- This plate is the mounting face of a linear motor's moving coil, between its laminated core and the machine's carriage.
- Datum: middle of the core's back, which measures 365.5 x 135 mm.
- Twelve M8 screws pass through from the carriage: four at 89.5 mm pitch along, three at 45 mm across, centred. Each enters a nut whose top is flush with the core's back.
- Each screw clamps with about 26,600 N over 80.7 mm² of nut.
- Resin round the core rises 1.7 mm above its back and must not touch the carriage. The carriage can sit at most 2.5 mm above the core's back.
- The yoke below is only 6.5 mm deep and short of iron. Heat from the winding leaves through this face.
- The face must not rust indoors. The plate must also connect electrically to every sheet of the core, to earth them.
- 2,000 a year.

Resin at 1.7 mm and a ceiling of 2.5 mm leave little choice of thickness. At 2 mm the face stands 0.3 mm proud of the resin.

The short yoke decides the material. Austenitic stainless would resist rust but carry no flux; plain steel would carry flux but rust on a bare ground face. Ferritic 430 is magnetic, resists indoor rust and takes a weld seam across each end, which ties it to every sheet.

The outline matches the core's back, so the whole area passes heat and flux. The blank is laser-cut flat, then ground. Twelve 8.5 mm holes leave 0.25 mm round each screw for errors in the nuts' places, and a small countersink to 9.1 mm keeps burrs off the carriage.

The clamp pressure is 26,600 / 80.7 = 330 MPa, at or above the yield of this steel. The sheet is trapped between nut and carriage and can hardly spread, but loss of screw tension needs a test.

The part in CadQuery (millimetres):

```python
"""Wide face plate."""

import cadquery as cq

WIDE = 0
EDGE_BREAK = 0.3
MAGNET_W = (135, 30)
FACE_L = (365.5, 210.9)
FACE_T = (2, 1.5)
BOLT_CLEAR = (8.5, 4.5)  # the threads begin under the face plate
BOLT_PITCH = (89.5, 52.5)
BOLT_ROWS = 4
BOLTS_ACROSS = (3, 2)
BOLT_SPACING = (45, 15)
STACK = MAGNET_W

u = WIDE

plate = (
    cq.Workplane("XY")
    .box(FACE_L[u], STACK[u], FACE_T[u], centered=(True, True, False))
    .faces(">Z")
    .workplane()
    .rarray(BOLT_PITCH[u], BOLT_SPACING[u], BOLT_ROWS, BOLTS_ACROSS[u])
    .cskHole(BOLT_CLEAR[u], BOLT_CLEAR[u] + 2 * EDGE_BREAK, 90)
)

result = plate
```
